This level plate ties two arms to the body of a one-off, dry-weather model aircraft and carries its 50.5 mm square control board, which has 3 mm holes on a 45 mm square centred at x 88.5 (x forward, y sideways from the centreline, mm). Two upright 3 mm body frames, centred at y ±26.5, come in from the front and are half-lapped to x 142. Each arm leaves the point x 34, y 0, swept back 10°, and has two upright 3 mm frames 19.5 mm either side of its middle, half-lapped from their inner ends to 30 mm along the arm. At full lift each arm pushes inward on the plate with about 140 N, and signal leads must rise through it just behind the board.

The loads lie in the plane of the plate, which suits thin sheet. I rout it from 3 mm plywood, from x −4 to x 160 and 114 mm across its widest line before that corner is rounded. This leaves wood beyond every slot.

The two body slots open forward and the four arm slots open outward along the swept arms, so each neighbour slides straight in. Slots are 3.2 mm wide, with relieved ends. The body slots have chamfered mouths. The arm slots' chamfers fall about 9 mm outside the plate's edge, so those mouths come out plain, and I ease their corners with a file.

Four 3.4 mm holes take the board's M3 screws. A crosswise window from x 80 to 104 lies between the screw rows. The leads come up through a 23 × 20 mm window at x 38 to 61, just behind the board. A third window lies near the front.

If the strip behind the lead window took all 140 N, its 42 × 3 mm section would see 1.1 MPa.

The part in CadQuery (millimetres):

```python
"""Top deck."""

import math
import cadquery as cq

PLY = 3
PLAY = 0.1  # on each side of a tab or slot, for the glue
RELIEF = 1.1  # radius cut into inside corners, so that square edges seat behind a 2 mm cutter
OPEN = 4  # how far an open cut runs out past the edge
WINDOW_R = 4
LEAD_IN = 0.8  # chamfer at a slot's mouth
M3_CLEAR = 3.4
BODY_HALF = 28
DECK_REAR, DECK_WIDEST, DECK_FRONT = (-4, 42), (98, 57), (160, 40)  # x, half width
DECK_CORNER_R, DECK_SIDE_R, DECK_LAP = 7, 160, 142
DECK_CROSS_WINDOW, DECK_FRONT_WINDOW = (80, 104, 42), (126, 150, 11)
DECK_WIRE_WINDOW = (38, 61, 10)
ARM_X, SWEEP, ARM_HALF = 34, 10, 21
ARM_LAP = 30
BOARD_X = 88.5
BOARD_HOLES = 45


def mirrored(corners):
    """The corners of one half, and their images across x."""
    return corners + [(x, -y) for x, y in reversed(corners)]


def window(start, end, half, radius=WINDOW_R):
    return (
        cq.Workplane("XY")
        .center((start + end) / 2, 0)
        .rect(end - start, 2 * half)
        .extrude(PLY)
        .edges("|Z")
        .fillet(radius)
    )


def slot(mouth, end, y, width=PLY + 2 * PLAY):
    """Half of a cross joint along x: a chamfered mouth, and a square, relieved end to stop on."""
    way = math.copysign(1, end - mouth)
    half = [
        (mouth - way * OPEN, width / 2 + LEAD_IN),
        (mouth, width / 2 + LEAD_IN),
        (mouth + way * LEAD_IN, width / 2),
        (end, width / 2),
    ]
    relief = (
        cq.Workplane("XY")
        .center(end - way * RELIEF, y)
        .slot2D(width + 2 * RELIEF, 2 * RELIEF, 90)
        .extrude(PLY)
    )
    return (
        cq.Workplane("XY", origin=(0, y, 0))
        .polyline(mirrored(half))
        .close()
        .extrude(PLY)
        .union(relief)
    )


def side_slots(mouth, end, half=BODY_HALF):
    return [slot(mouth, end, side * (half - PLY / 2)) for side in (1, -1)]


def deck_blank():
    return (
        cq.Workplane("XY")
        .polyline(mirrored([DECK_REAR, DECK_WIDEST, DECK_FRONT]))
        .close()
        .extrude(PLY)
        .edges("|Z")
        .edges("<Y or >Y")
        .fillet(DECK_SIDE_R)
        .edges("|Z")
        .edges("<X or >X")
        .fillet(DECK_CORNER_R)
    )


def deck_cuts():
    arm_slots = [
        cut.rotate((0, 0, 0), (0, 0, 1), side * (90 + SWEEP)).translate((ARM_X, 0, 0))
        for side in (1, -1)
        for cut in side_slots(DECK_WIDEST[1], ARM_LAP, ARM_HALF)
    ]
    return [window(*DECK_CROSS_WINDOW, 6), *side_slots(DECK_FRONT[0], DECK_LAP), *arm_slots]


BOARD_SCREWS = [(BOARD_X + i * BOARD_HOLES / 2, j * BOARD_HOLES / 2) for j in (-1, 1) for i in (-1, 1)]
cuts = [*deck_cuts(), window(*DECK_FRONT_WINDOW), window(*DECK_WIRE_WINDOW)]

plate = deck_blank()
for cut in cuts:
    plate = plate.cut(cut)

result = (
    plate.faces(">Z")
    .workplane(origin=(0, 0, PLY))
    .pushPoints(BOARD_SCREWS)
    .hole(M3_CLEAR)
)
```
